Along the left side of a machine bed, levelling feet stick out at ankle height. Please design the cover over two of them, which people will also step on.

Measure from the bed's vertical steel wall, the floor, and the end of the next cover in front. The feet are at 102 and 922 mm along the wall. Each sits on a lug that reaches 130 mm out, with its top 115 mm up. The stud is 24 mm thick, stands 75 mm out and ends 165 mm up. A stiffener rises to 185 mm up until 30 mm from the wall, and falls away from there. Along the wall you have 1042 mm before the next frame member.

Allow for a person of 100 kg on the outer edge. Plastic chips rain down and shouldn't pile up. We make 20 machines a year, with one such cover each.

The cover is a sloping tread with a lip, folded from one sheet of S235, 5 thick. It starts 215 up at the wall and falls by 43 over 155, which clears the stiffener by about 17 and the stud by 20. The lip goes down another 22, stands 20 further out than the lugs, and stiffens the free edge.

The tread is held along the wall only. If a strip just 185 long, one pitch of the slots, carried the whole 1 kN at the lip, it would be weakest near the slot's inner end, where 112 of sheet are left: 1000 x 103 / (112 x 5² / 6) = 221 N/mm². That is just below the yield point of 235, and the lip spreads the load further.

The rear end decides where the slots lie. If they lay 55 further back, only 60 of sheet would be left behind the last one, and someone who stands there loads them almost alone: 1000 x 103 / (60 x 5² / 6) = 412 N/mm². The lip can't be trusted to hand on the 43% that is too much. So 115 are left behind the last slot, and there are at most 230 N/mm² at either end. The front end can be narrower, with 58 before the first slot, because the slots slant: it is narrowest near the lip, where the load's arm is short.

Five slots of 135 x 52, set at 45 degrees, let chips fall through. Those that stay on the sheet roll underfoot and must be swept off. The bare tread would be too smooth for its slope of 16 degrees, so strips of gritted anti-slip tape, 50 wide, are stuck on after coating, before anyone steps on it: along the slots, in the 79 of sheet between them, and at both ends. The board is 1033 long, which leaves 9 in all at its ends. The upper edge is set off the wall by 1.4, so that the sloping sheet's lower edge touches the wall and can be welded there. Laser and press brake make it without special tools.

The model, in CadQuery, without the tape:

```python
"""Rear toe board left.

x = 0 is the bed's wall, and the board reaches toward -x. y runs to the rear from the board's front end, 4 behind the next cover.
z = 0 lies 215 above the floor. REAR_TOE and REAR_SLOTS count from the machine's own zero.
"""

import math
import cadquery as cq

THICK = 5
EDGE_BREAK = 0.3  # every cut edge is broken so before coating
RELIEF_EDGE = 10  # shorter edges run through the sheet's thickness or round the inside of the bend
TOE_OUT = 155
TOE_FALL = 43
TOE_LIP = 22
TOE_SLOT = (135, 52)
REAR_TOE = (-1578, -545)
REAR_SLOTS = [-1460 + 185 * k for k in range(5)]  # far enough forward to keep the rear end strong

length = REAR_TOE[1] - REAR_TOE[0]
heel = THICK * TOE_FALL / math.hypot(TOE_OUT, TOE_FALL) + 0.02  # so far off the wall, the sheet's lower edge meets it
slope = math.atan2(TOE_FALL, TOE_OUT - heel)
bend = math.pi / 2 - slope
inner_corner = (-TOE_OUT + THICK, -TOE_FALL - THICK * math.tan(bend / 2))

# the folded sheet, with inside radius THICK at its bend
board = (
    cq.Workplane("XZ")
    .polyline([
        (-TOE_OUT, -TOE_FALL - TOE_LIP),
        (-TOE_OUT, -TOE_FALL),
        (-heel, 0),
        (-heel + THICK * math.sin(slope), -THICK * math.cos(slope)),
        inner_corner,
        (-TOE_OUT + THICK, -TOE_FALL - TOE_LIP),
    ])
    .close()
    .extrude(-length)
    .edges(cq.selectors.NearestToPointSelector((-TOE_OUT, length / 2, -TOE_FALL)))
    .fillet(2 * THICK)
    .edges(cq.selectors.NearestToPointSelector((inner_corner[0], length / 2, inner_corner[1])))
    .fillet(THICK)
)

# slots through the tread; the anti-slip tape between them goes on after coating and isn't drawn
tread = cq.Plane(
    origin=(-heel, 0, 0),
    xDir=(TOE_OUT - heel, 0, TOE_FALL),
    normal=(-TOE_FALL, 0, TOE_OUT - heel),
)
slots = (
    cq.Sketch()
    .push([(-82, y - REAR_TOE[0]) for y in REAR_SLOTS])
    .rect(*TOE_SLOT, angle=45)
    .reset()
    .vertices()
    .fillet(15)
)
board = board.cut(cq.Workplane(tread).placeSketch(slots).extrude(10, both=True))


def is_cut_edge(edge):
    """The outline and openings of the sheet's broad faces, without the lines of the bend."""
    centre = edge.Center()
    from_bend = math.hypot(centre.x + TOE_OUT, centre.z + TOE_FALL)
    return edge.Length() > RELIEF_EDGE and from_bend > 2 * THICK


result = board.edges().filter(is_cut_edge).chamfer(EDGE_BREAK)
```
